This plate carries two gearmotors and swings to lift their pinion out of a rack. Datum is the pinion's axis; right is along the rack, then up.

It turns on a 9.92 sleeve at (−51.5, −7). A lever turns on another 9.92 sleeve at (37, 25.5), which passes through the plate. The lever's 7.95 pin, on a 34 mm crank, stands at (49.7, −6) in mesh and swings 58 degrees clockwise to release. The pinion must rise more than 6 mm, and 20 N m of tooth torque must not unlock it; a yank brings 830 N through the pin.

The front motor has a 24.6 boss on the datum and M5 screws at (−40.7, 7.9), (−1.5, −38.9) and (10.7, 44.8). Fixed plates lie 0.5 mm in front. Tooth load also tips the plate forward about both sleeves with 6 N m; a greased fixed face stands at (34, −36). 3,000 a year.

A flat plate does nearly all of this: 3 mm S235, laser-cut, with one small bend. A 24.9 hole pilots the motor's boss. With only 0.5 mm in front, the M5 heads are countersunk flush. The swing pivot is reamed to 10.

The crank pin runs in a straight slot 8.25 wide. I set it at 12 degrees, so that in mesh the crank stands ten degrees past square to it, with the pin on the slot's end and over 5 mm of steel behind it. That is 0.5 mm past dead centre, more than the 0.3 of play, so tooth torque locks it harder. Full throw lifts the pinion about 8 mm. The lever's sleeve passes through an arc slot 10.8 wide, loose at the sides, whose end stops the release.

Two pivots can't stop the tipping. A tongue, 10 wide and 11.5 long, is bent forward 2.5 degrees; its tip closes the 0.5 gap and slides on the greased face.

The model, in build123d:

```python
"""Motor plate. X is right and Y is up; the origin lies 65 below the pinion's axis. z = 0 is the front face, and Z points to the motors."""

from math import asin, atan2, cos, degrees, dist, radians, sin
from build123d import *

PLATE_T = 3
M5_CLEAR = 5.5
MOTOR_SCREW_HEAD = 10
PINION_AT, SWING_AT, LEVER_AT = (0, 65), (-51.5, 58), (37, 90.5)
CRANK_R, CRANK_ANGLE, PAST_CENTRE, LEVER_THROW = 34, -68, 10, 58
CRANK_PIN_D = 7.95
PIVOT_D, SLEEVE_D, SLEEVE_SLOT_W, PIN_SLOT_W = 10, 9.92, 10.8, 8.25
PLATE_CORNERS = [(-59.5, 82, 2), (-59.5, 50, 8), (-16, 40, 15), (-8, 17.5, 7), (4.5, 17.5, 7), (12, 38, 12), (62, 49, 10), (51, 96, 10),
                 (34, 120, 6), (-1.5, 120, 5), (3, 98, 15), (-22, 83, 25)]
TONGUE_AT, TONGUE_W, TONGUE_L, TONGUE_R, TONGUE_BEND, TONGUE_BEND_R = (32, 40), 10, 11.5, 2, 2.5, 3
MOTOR_X, MOTOR_PITCH, MOTOR_LEAN = 41.5, 36, 11
BOSS_D = 24.6
LUGS = [(41.5, 0), (-6, -38.5), (-2, 46)]


def polar(radius, angle, centre=(0, 0)):
    return centre[0] + radius * cos(radians(angle)), centre[1] + radius * sin(radians(angle))


def bearing(point, centre):
    return degrees(atan2(point[1] - centre[1], point[0] - centre[0]))


def gearmotor(k):
    return Location((MOTOR_X + k * MOTOR_PITCH, *PINION_AT), (-MOTOR_LEAN, 0, 0)) * Plane((0, 0, 0), (0, -1, 0), (-1, 0, 0)).location


def point(place):
    return list(place.position)


LUGS_AT = [tuple(point(gearmotor(0) * Pos(*lug))[1:]) for lug in LUGS]
PIN_LOCKED = polar(CRANK_R, CRANK_ANGLE, LEVER_AT)
PIN_RELEASED = polar(CRANK_R, CRANK_ANGLE - LEVER_THROW, LEVER_AT)
SLOT_ANGLE = CRANK_ANGLE + 90 - PAST_CENTRE
SLOT_OFFSET = dist(PIN_LOCKED, SWING_AT) * sin(radians(bearing(PIN_LOCKED, SWING_AT) - SLOT_ANGLE))
SLOT_END = polar(dist(PIN_RELEASED, SWING_AT), SLOT_ANGLE + degrees(asin(SLOT_OFFSET / dist(PIN_RELEASED, SWING_AT))), SWING_AT)
SWING = bearing(PIN_RELEASED, SWING_AT) - bearing(SLOT_END, SWING_AT)


def outline(corners, plane=Plane.XY):
    """A polygon of (x, y) or (x, y, corner radius)."""
    turning = sum(a[0] * b[1] - a[1] * b[0] for a, b in zip(corners, corners[1:] + corners[:1]))
    with BuildSketch(plane) as sketch:
        Polygon(*[c[:2] for c in corners[::1 if turning > 0 else -1]], align=None)
        for x, y, radius in (c for c in corners if len(c) == 3):
            fillet(sketch.vertices().sort_by_distance((x, y, 0))[0], radius)
    return sketch.sketch


TONGUE = Plane((*TONGUE_AT, 0), (*polar(1, SLOT_ANGLE), 0), (0, 0, 1))  # where its bend begins: X along the bend, Y into the plate


def tongue_outline(root, length, plane=Plane.XY):
    half = TONGUE_W / 2
    return outline([(-half, root), (-half, -length, TONGUE_R), (half, -length, TONGUE_R), (half, root)], plane)


def motor_plate_outline(bend_allowance=0):
    """The flat blank."""
    with BuildSketch() as sketch:
        add(outline(PLATE_CORNERS))
        add(tongue_outline(TONGUE_W / 2, TONGUE_L + bend_allowance, TONGUE))
        fillet(sketch.vertices().sort_by_distance(TONGUE.origin)[:2], TONGUE_R)
        with BuildLine(mode=Mode.PRIVATE):  # slots for the lever's sleeve and its crank pin
            radius, spare = dist(SWING_AT, LEVER_AT), 0.5
            stop = SWING - degrees((SLEEVE_SLOT_W - SLEEVE_D) / 2 / radius)
            sleeve_way = CenterArc(SWING_AT, radius, bearing(LEVER_AT, SWING_AT) + spare, -spare - stop)
        SlotArc(sleeve_way, SLEEVE_SLOT_W, mode=Mode.SUBTRACT)
        middle = polar(-dist(PIN_LOCKED, SLOT_END) / 2 - spare, SLOT_ANGLE, PIN_LOCKED)
        SlotCenterPoint(middle, polar((CRANK_PIN_D - PIN_SLOT_W) / 2, SLOT_ANGLE, PIN_LOCKED), PIN_SLOT_W, mode=Mode.SUBTRACT)
        with Locations(PINION_AT):  # pilots the front gearmotor
            Circle(BOSS_D / 2 + 0.15, mode=Mode.SUBTRACT)
    return sketch.sketch


def bent_tongue():
    half, knee = TONGUE_W / 2, Axis((0, 0, -TONGUE_BEND_R), (1, 0, 0))
    with BuildPart() as tongue:
        revolve(outline([(-half, 0), (half, 0), (half, PLATE_T), (-half, PLATE_T)], Plane.XZ), knee, TONGUE_BEND)
        extrude(tongue_outline(0, TONGUE_L).rotate(knee, TONGUE_BEND), PLATE_T)
    return tongue.part


with BuildPart() as plate:
    extrude(motor_plate_outline(), PLATE_T)
    with Locations(TONGUE):
        Box(TONGUE_W, TONGUE_L, PLATE_T, align=(Align.CENTER, Align.MAX, Align.MIN), mode=Mode.SUBTRACT)
        add(bent_tongue())
    with Locations(SWING_AT):
        Hole(PIVOT_D / 2)
    with Locations(*[Location((*at, 0), (180, 0, 0)) for at in LUGS_AT]):
        CounterSinkHole(M5_CLEAR / 2, MOTOR_SCREW_HEAD / 2, counter_sink_angle=90)

result = plate.part
```
